In a wearable arm controller the upper arm ends in a fork, which swings sideways on this part. The part is fixed to a tube that comes from the shoulder.

From the hinge axis:
- Fork: 14.6 mm between cheeks, 16 mm outside radius. Its two bearings' faces stand 14 mm apart; the inner rings are 12 mm in bore and 15.8 mm outside.
- A 12 mm axle with a flat clamps the inner rings against this part and must not turn in it.
- Between the cheeks is a bridge. Its floor is 11.5 mm out; its two flat flanks pass 9 mm from the axis, at 60° to either side of the upper arm.
- Tube: 16 mm outside, 12 mm bore, end face at 24 mm. A 4 mm pin crosses it 10 mm inside, square to the hinge axis.
- Travel: 160°, starting with 60° between upper arm and tube. The bridge's flanks end it, at 27 Nm; that is 28 Nm at the tube's end face.
- 40 a year, for left and right.

The travel sets the outline. The neck is 18 mm wide, so its side lies 9 mm from the axis and meets the bridge's flank flat. The other stop is a heel at 360 − 2 × 60 − 160 = 80° from the neck. Each touches its flank at a lever of 7 to 13 mm, so 27 Nm presses with about 2.6 kN.

The blade is 13 mm thick, which clears each bearing by 0.5 mm. Only two 14 mm hubs reach the full 14 mm, so the clamp bears on the inner rings alone. The 21 mm eye passes the bridge's floor by 1 mm. An M3 set screw through the heel holds the axle's flat.

The spigot for the tube is the thinnest place: 28 Nm / 168 mm³ = 167 MPa at its root, within 6061-T6. Milling it in one piece with the blade avoids a joint there. Both faces are alike, so the part is turned over for the other shoulder.

The model, in CadQuery:

```python
"""Hinge link. A blade whose two hubs are clamped between the bearings' inner rings. Turned over, it serves the other shoulder.
Drawn from the middle of the blade: z is the hinge axis, and x runs to the tube."""

import math
import cadquery as cq

RANGES = ((-90, 180), (-30, 130), (-90, 90), (0, 135), (-90, 90), (-45, 45), (-75, 75))  # from a hanging arm, palm inward
SPAN = [high - low for low, high in RANGES]

# abduction: bearings 6901 in a fork, one each side of the other link
SHAFT = 12
SPREAD = 14  # between the two
LAND = 14  # over what bears on an inner ring
LEAD_IN = 0.3
SPIGOT_PLAY = 0.04
HUB_CROSS_PIN = 4
SPIGOT_D, SPIGOT_L, SPIGOT_PIN = 12, 20, 10
HINGE_D = 32
MILLED_CORNER = 6.5
BLADE_W, BLADE_T, BLADE_EYE, BLADE_STEP, BLADE_CORNER = 18, 13, 21, 18.5, 2  # the hinge link's blade, which lies in the fork
SHOULDER_NECK = 24

FORK_FLANK = 90 + RANGES[1][0]  # from the upper arm to the blade's neck at the inner stop
BLADE_HEEL = 360 - 2 * FORK_FLANK - SPAN[1]  # from that neck to the heel that is the outer stop


def polar(radius, angle, centre=(0, 0)):
    return (centre[0] + radius * math.cos(math.radians(angle)), centre[1] + radius * math.sin(math.radians(angle)))


def swung(spot, angle):
    return polar(spot[1], angle + 90, polar(spot[0], angle))


def blade(neck):
    half = BLADE_W / 2
    rim = math.sqrt((HINGE_D / 2) ** 2 - half**2)  # where a flank meets the hinge's rim
    eye = math.sqrt((BLADE_EYE / 2) ** 2 - half**2)  # and the eye
    neck_corner = (rim, half)
    eye_corner = (eye, -half)
    heel_corner = swung((eye, half), BLADE_HEEL)
    body = (
        cq.Workplane("XY")
        .moveTo(neck, -half)
        .lineTo(neck, half)
        .lineTo(*neck_corner)
        .threePointArc(polar(HINGE_D / 2, BLADE_HEEL), swung((rim, half), BLADE_HEEL))
        .lineTo(*heel_corner)
        .threePointArc(polar(BLADE_EYE / 2, 210), eye_corner)
        .close()
        .extrude(BLADE_T / 2, both=True)
    )
    for x, y in (neck_corner, eye_corner, heel_corner):
        body = body.edges(cq.selectors.NearestToPointSelector((x, y, 0))).fillet(MILLED_CORNER)
    return body


def blade_flange():
    return (
        cq.Workplane("YZ", origin=(BLADE_STEP, 0, 0))
        .rect(BLADE_W, BLADE_W)
        .extrude(SHOULDER_NECK - BLADE_STEP)
        .edges("|X")
        .fillet(BLADE_CORNER)
    )


def spigot(d, start, pin):
    """Along x, for a tube and its cross pin."""
    cross_pin = cq.Workplane("XZ", origin=(start + SPIGOT_PIN, 0, 0)).circle(pin / 2).extrude(d, both=True)
    return (
        cq.Workplane("YZ", origin=(start, 0, 0))
        .circle((d - SPIGOT_PLAY) / 2)
        .extrude(SPIGOT_L)
        .faces(">X")
        .chamfer(0.5)
        .cut(cross_pin)
    )


hubs = cq.Workplane("XY").circle(LAND / 2).extrude(SPREAD / 2, both=True)
shaft = cq.Workplane("XY").circle(SHAFT / 2).extrude(SPREAD / 2, both=True)
heel_bore = (
    cq.Workplane(cq.Plane(origin=(0, 0, 0), xDir=(0, 0, 1), normal=(*polar(1, BLADE_HEEL), 0)))
    .circle(3 / 2)
    .extrude(HINGE_D)
)

result = (
    blade(SHOULDER_NECK)
    .union(hubs)
    .cut(shaft)
    .faces("<Z or >Z")
    .edges(cq.selectors.RadiusNthSelector(0))
    .chamfer(LEAD_IN)
    .union(blade_flange())
    .union(spigot(SPIGOT_D, SHOULDER_NECK, HUB_CROSS_PIN))
    .cut(heel_bore)
)
```
